This part closes the top of an upright oil tank. Datum: the barrel's upper end face and axis, x to the right, y to the rear.

The barrel is 63 mm inside and 69 mm outside. A hollow nut passes down through the middle and draws your part onto the barrel. Its shank is 15.96 mm across for 20 mm below the head; its hexagon head measures 22 mm over corners. Air at up to 7 bar stands inside, so the nut must be sealed in its hole, and the lid is lifted with 2.2 kN.

Service staff pour oil in from above through a G1/4 hole, closed by a plug whose seal is 20.6 mm across. On the right a G1/4 elbow connects the top of a level tube to the air space. In front, another cylinder's square cap begins 35 mm from the axis. The lid may rise 25 mm. Make it for 300 tanks a year.

Three openings have to share a lid 69 mm across, and their places follow from each other.

The nut takes the middle, in a 16 mm bore with a groove for a 2 mm O-ring at half height. The filler sits 22 behind it. There its seal's edge lies 11.7 from the axis, just outside the nut's corners at 11, and still inside the lid's rim. An 8 mm hole leads down from it.

The level tube's port enters from the right, on a flat milled at x = 32.5 so that the elbow seats squarely. A 6 mm drilling from below meets it. The lid is 22 thick, which leaves 4.4 mm above and below that side thread.

A spigot 10 long centres the barrel and carries a 3 mm O-ring. Being round, the lid is turned from 6061-T6, with spigot, bore and both grooves in one chucking, then anodised.

The part in OpenSCAD (millimetres):

```openscad
// Reservoir cap. The stay nut goes through its middle; the filler lies behind it, and the sight tube's port on the right

$fn = 180;
eps = 0.01;

// G1/4 thread
G14_D = 13.157;     // major diameter
G14_PITCH = 1.337;
G14_CORE = 11.8;    // tap drill
PORT_DEPTH = 12.5;
PORT_RUN_OUT = 1.6; // pitches of drilled hole under a blind thread
LOCATING = 0.04;    // comes off a spigot
FINE_EDGE = 0.5;
EDGE = 1;
CAP_T = 22;
TANK_BORE = 63;
TANK_D = 69;
AIR_DRILL = 8;
CROSSING = 2;       // a drilling goes this far past the axis of the one that it meets
SPIGOT_H = 10;
SPIGOT_LEAD = 1;
CORD_GROOVE_W = 4;
CORD_GROOVE_DEEP = 2.5;
THIN_GROOVE_W = 2.65;
THIN_GROOVE_DEEP = 1.6;
STAY_NUT_LAND_D = 16;
FILL_Y = 22;
LEVEL_DRILL = 6;
LEVEL_IN = 16.5;    // the sight tube's drilling rises this far behind its port
CAP_FLAT_X = 32.5;

// Rotations that point z along a direction
DOWN = [180, 0, 0];
LEFT = [0, -90, 0];

middle = CAP_T / 2;

module bore(d, z0, z1) {
    translate([0, 0, z0])
        cylinder(d = d, h = z1 - z0);
}

// Opens the mouth of a bore that starts at z = 0 and runs up.
module lead_in(d, width) {
    translate([0, 0, -eps])
        cylinder(r1 = d / 2 + width + eps, r2 = d / 2, h = width + eps);
}

// A hole that ends in the point of a 118 degree drill.
module drill(d, depth) {
    rotate_extrude()
        polygon([[0, -eps], [d / 2, -eps], [d / 2, depth], [0, depth + 0.3 * d]]);
}

// ISO 228 G1/4 port, drilled deeper than its thread.
module port() {
    drill(G14_CORE, PORT_DEPTH + PORT_RUN_OUT * G14_PITCH);
    bore(G14_D, -eps, PORT_DEPTH);
}

// Centres a barrel, and carries the O-ring that seals it.
module spigot(barrel_bore) {
    r = (barrel_bore - LOCATING) / 2;
    rotate_extrude()
        difference() {
            polygon([
                [0, eps], [0, -SPIGOT_H], [r - SPIGOT_LEAD, -SPIGOT_H],
                [r, -SPIGOT_H + SPIGOT_LEAD], [r, eps]
            ]);
            translate([barrel_bore / 2 - CORD_GROOVE_DEEP, -(SPIGOT_H + CORD_GROOVE_W) / 2])
                square([CORD_GROOVE_DEEP + 1, CORD_GROOVE_W]);
        }
}

module blank() {
    difference() {
        rotate_extrude()
            polygon([
                [0, 0], [TANK_D / 2, 0], [TANK_D / 2, CAP_T - EDGE],
                [TANK_D / 2 - EDGE, CAP_T], [0, CAP_T]
            ]);
        translate([CAP_FLAT_X, -TANK_D / 2, -1])
            cube([TANK_D, TANK_D, CAP_T + 2]);
    }
    spigot(TANK_BORE);
}

difference() {
    blank();

    // Stay nut
    bore(STAY_NUT_LAND_D, -SPIGOT_H - eps, CAP_T + eps);
    translate([0, 0, CAP_T])
        rotate(DOWN)
            lead_in(STAY_NUT_LAND_D, FINE_EDGE);
    bore(STAY_NUT_LAND_D + 2 * THIN_GROOVE_DEEP, middle - THIN_GROOVE_W / 2, middle + THIN_GROOVE_W / 2);

    // Filler
    translate([0, FILL_Y, CAP_T])
        rotate(DOWN)
            port();
    translate([0, FILL_Y, 0])
        bore(AIR_DRILL, -SPIGOT_H - eps, CAP_T + eps);

    // Sight tube
    translate([CAP_FLAT_X, 0, middle])
        rotate(LEFT)
            port();
    translate([CAP_FLAT_X - LEVEL_IN, 0, -SPIGOT_H])
        drill(LEVEL_DRILL, SPIGOT_H + middle + CROSSING);
}
```
